Design the shaft that spins a wafer chuck at up to 10,000 rpm and carries the chuck's vacuum down through its middle. Heights are from the lower bearing's underside.

- Lower bearing 6000, 0 to 8: locates the shaft both ways.
- Upper bearing 6001, 90 to 98: floats.
- Motor rotor: bore 13, from 19 to 41, peak 0.3 N m.
- Encoder hub: bore 8, from -13.5 to -4.
- Vacuum seal: for a 6 mm shaft, lip at -20. The shaft must end in the chamber below -31.
- Housing mouth: 13 mm, from 101 to 107.5.
- Slinger: bore 11, pressed on from 108.5 to 112.5.
- Chuck hub: taper 1:10, 10.7 mm at 114, with a 2 mm cross pin at 121.5 and the hub's O-ring above it at 129.5. The pin is pressed in with retaining compound, which seals its holes against the vacuum. The chuck's underside is at 137.

An off-centre wafer pulls 15 N at 146. Photoresist and isopropanol get sucked through. 300 a year.

The shaft sees solvent, a rubbing lip and two precise bearings. Stainless 420 resists the first and can be hardened for the second. It is turned, gun drilled and ground between centres, 168 mm long.

The thickest part, 15 mm, lies between rotor and upper bearing. Diameters step down from there both ways, so each piece goes on from its own end, and the rotor and both bearings meet a shoulder. A groove for a circlip under the lower bearing holds that against a 12.6 mm shoulder.

The lip rubs at π x 0.006 x 167 = 3.1 m/s, so its land is induction hardened to 50 HRC and ground to Ra 0.2. The vacuum bore is 5 mm but narrows to 3 mm in the lowest 30 mm. At 5 mm, the 6 mm land would keep a wall of only 0.5 mm.

Stiffness matters more than strength. I estimate the first critical speed near 400 Hz, against 167 Hz at top speed; that is still to be tested.

The part in build123d (millimetres):

```python
"""Spindle. The motor's own hollow shaft, from the seal land to the chuck's taper.

The part's z = 0 is its lower end, 32 mm below the lower bearing's underside.
The height constants, such as DECK_Z, count from the bench, 53 mm below that end.
"""

from math import radians, tan
from build123d import *

DRILL_POINT = 140
EDGE = 0.5  # edge break and lead-in
SEAL_LEAD = 1.5  # length of the lead-in that a seal or O-ring passes
DECK_Z = 160
SHEET = 1.5
PLATE_T = 10
PLATE_Z = DECK_Z - SHEET - PLATE_T
MOTOR_L = 72
FLANGE_T = 10.5
MOTOR_TOP_Z = PLATE_Z - FLANGE_T
MOTOR_Z = MOTOR_TOP_Z - MOTOR_L
ENCODER_ROOM = 16
WEB_T = 3
BEARING_W = 8
LOWER_BEARING, UPPER_BEARING = (10, 15.1, 26), (12, 17.1, 28)  # 6000 and 6001: bore, inner ring, outside
LOWER_BEARING_Z, UPPER_BEARING_Z = MOTOR_Z + ENCODER_ROOM + WEB_T, 175
SPINDLE_CLIP, SPINDLE_CLIP_GROOVE_W, SPINDLE_CLIP_LAND = (9.6, 13.2, 1), 1.1, 2  # DIN 471 10 x 1: groove, outside, thickness
STATOR_Z = 105
STATOR_L = 20
ROTOR_BORE = 13
ROTOR_L = 22
ROTOR_Z = STATOR_Z - (ROTOR_L - STATOR_L) / 2
NECK_TOP_Z = 192.5
ENCODER_BORE = 8
SPINDLE_Z, SPINDLE_TOP_Z, SPINDLE_BORE, SPINDLE_BORE_L = 53, 221, 5, 138
SEAL_LAND, SEAL_LAND_BORE, SEAL_LAND_L = 6, 3, 15  # small, and under one lip only: all the seal's heat leaves along the spindle
BEARING_GRIP, ROTOR_PLAY = 0.004, 0.03  # js5 about this grip is the bearings' k5
SPINDLE_WAIST, SPINDLE_SHOULDER, SPINDLE_NECK = 15, 12.6, 11.9
SLINGER_Z = NECK_TOP_Z + 1
SLINGER_BORE = 11
SLINGER_H = 4
SLINGER_GRIP = 0.08
TAPER, TAPER_TOP_D, TAPER_Z = 1 / 10, 8.5, SLINGER_Z + SLINGER_H + SEAL_LEAD  # the chuck's seat, which holds by itself
PIN_Z = TAPER_Z + 7.5
PIN_D = 2
PIN_GRIP = 0.03
CENTRE_HOLES, CENTRE_ANGLE = (4, 6), 60  # below and above
RELIEF_W, RELIEF_DEPTH = 1.5, 0.15  # at the ground shoulders
MIN_Z = (Align.CENTER, Align.CENTER, Align.MIN)
CUT = Mode.SUBTRACT
UP, DOWN, FRONT, BACK, LEFT, RIGHT = (0, 0, 1), (0, 0, -1), (0, -1, 0), (0, 1, 0), (-1, 0, 0), (1, 0, 0)


def outline(corners, plane=Plane.XY):
    """A polygon of corners (u, v) or (u, v, radius)."""
    with BuildSketch(plane) as sketch:
        with BuildLine():
            Polyline([corner[:2] for corner in corners], close=True)
        make_face()
        for u, v, radius in (corner for corner in corners if len(corner) == 3):
            fillet(sketch.vertices().sort_by_distance((u, v, 0))[0], radius)
    return sketch.sketch


def half_section(*corners):
    """The section of a turned piece, from corners (diameter, z) or (diameter, z, radius)."""
    return outline([(d / 2, *rest) for d, *rest in corners], Plane.XZ)


def rod(diameter, z0, z1, mode=Mode.ADD):
    """A round boss or bore along z, at each current location."""
    with Locations((0, 0, min(z0, z1))):
        Cylinder(diameter / 2, abs(z1 - z0), align=MIN_Z, mode=mode)


def drilled_hole(diameter, depth):
    """A blind hole that ends in the drill's point, down from each current location."""
    rod(diameter, -depth, 0, CUT)
    with Locations((0, 0, -depth)):
        Cone(0, diameter / 2, diameter / 2 / tan(radians(DRILL_POINT / 2)), align=(Align.CENTER, Align.CENTER, Align.MAX), mode=CUT)


def taper_d(z):
    return TAPER_TOP_D + TAPER * (SPINDLE_TOP_Z - z)


def facing(way, x, y, z):
    """A place whose z axis points that way."""
    turns = {UP: (0, 0, 0), DOWN: (180, 0, 0), FRONT: (90, 0, 0), BACK: (-90, 0, 0), LEFT: (0, -90, 0), RIGHT: (0, 90, 0)}
    return Location((x, y, z), turns[way])


SPINDLE_STEPS = [(d, start - SPINDLE_Z, end - SPINDLE_Z) for d, start, end in (  # a gap between two steps is a tapered lead-in
    (SEAL_LAND, SPINDLE_Z + SEAL_LEAD, SPINDLE_Z + SEAL_LAND_L),  # seal
    (ENCODER_BORE, SPINDLE_Z + SEAL_LAND_L + SEAL_LEAD, LOWER_BEARING_Z - SPINDLE_CLIP_LAND - SEAL_LEAD),  # encoder
    (LOWER_BEARING[0] + BEARING_GRIP, LOWER_BEARING_Z - SPINDLE_CLIP_LAND, LOWER_BEARING_Z + BEARING_W),  # 6000
    (SPINDLE_SHOULDER, LOWER_BEARING_Z + BEARING_W, ROTOR_Z - EDGE),
    (ROTOR_BORE - ROTOR_PLAY, ROTOR_Z, ROTOR_Z + ROTOR_L),  # rotor
    (SPINDLE_WAIST, ROTOR_Z + ROTOR_L, UPPER_BEARING_Z),
    (UPPER_BEARING[0] + BEARING_GRIP, UPPER_BEARING_Z, UPPER_BEARING_Z + BEARING_W),  # 6001
    (SPINDLE_NECK, UPPER_BEARING_Z + BEARING_W + EDGE, SLINGER_Z),
    (SLINGER_BORE + SLINGER_GRIP, SLINGER_Z, SLINGER_Z + SLINGER_H),  # knurled, and drawn plain
)]
SPINDLE_TAPER = [(taper_d(z), z - SPINDLE_Z) for z in (TAPER_Z, SPINDLE_TOP_Z - SEAL_LEAD)]
SPINDLE_SEATS = [SPINDLE_STEPS[k] for k in (0, 1, 2, 4, 6)]  # ground, as is the taper
SPINDLE_RELIEFS = [(d - 2 * RELIEF_DEPTH, end - RELIEF_W) for d, _, end in SPINDLE_SEATS[:4]]
SPINDLE_RELIEFS += [(d - 2 * RELIEF_DEPTH, start) for d, start, _ in SPINDLE_SEATS[4:]]
SPINDLE_CLIP_GROOVE = (SPINDLE_CLIP[0], LOWER_BEARING_Z - SPINDLE_CLIP_GROOVE_W - SPINDLE_Z)

top = SPINDLE_TOP_Z - SPINDLE_Z
steps = [corner for d, start, end in SPINDLE_STEPS for corner in ((d, start), (d, end))]
with BuildPart() as spindle:
    revolve(half_section((SEAL_LAND_BORE, 0), (SEAL_LAND - 2 * EDGE, 0), *steps, *SPINDLE_TAPER, (TAPER_TOP_D - 2 * EDGE, top), (SEAL_LAND_BORE, top)))
    for d, z, width in [(*relief, RELIEF_W) for relief in SPINDLE_RELIEFS] + [(*SPINDLE_CLIP_GROOVE, SPINDLE_CLIP_GROOVE_W)]:
        revolve(half_section((d, z), (SPINDLE_WAIST, z), (SPINDLE_WAIST, z + width), (d, z + width)), mode=CUT)
    for place, mouth in zip((facing(DOWN, 0, 0, 0), facing(UP, 0, 0, top)), CENTRE_HOLES):
        with Locations(place):
            CounterSinkHole(SEAL_LAND_BORE / 2, mouth / 2, counter_sink_angle=CENTRE_ANGLE)
    with Locations((0, 0, top)):
        drilled_hole(SPINDLE_BORE, SPINDLE_BORE_L)
    with Locations(facing(RIGHT, 0, 0, PIN_Z - SPINDLE_Z)):
        Hole((PIN_D - PIN_GRIP) / 2)

result = spindle.part
```
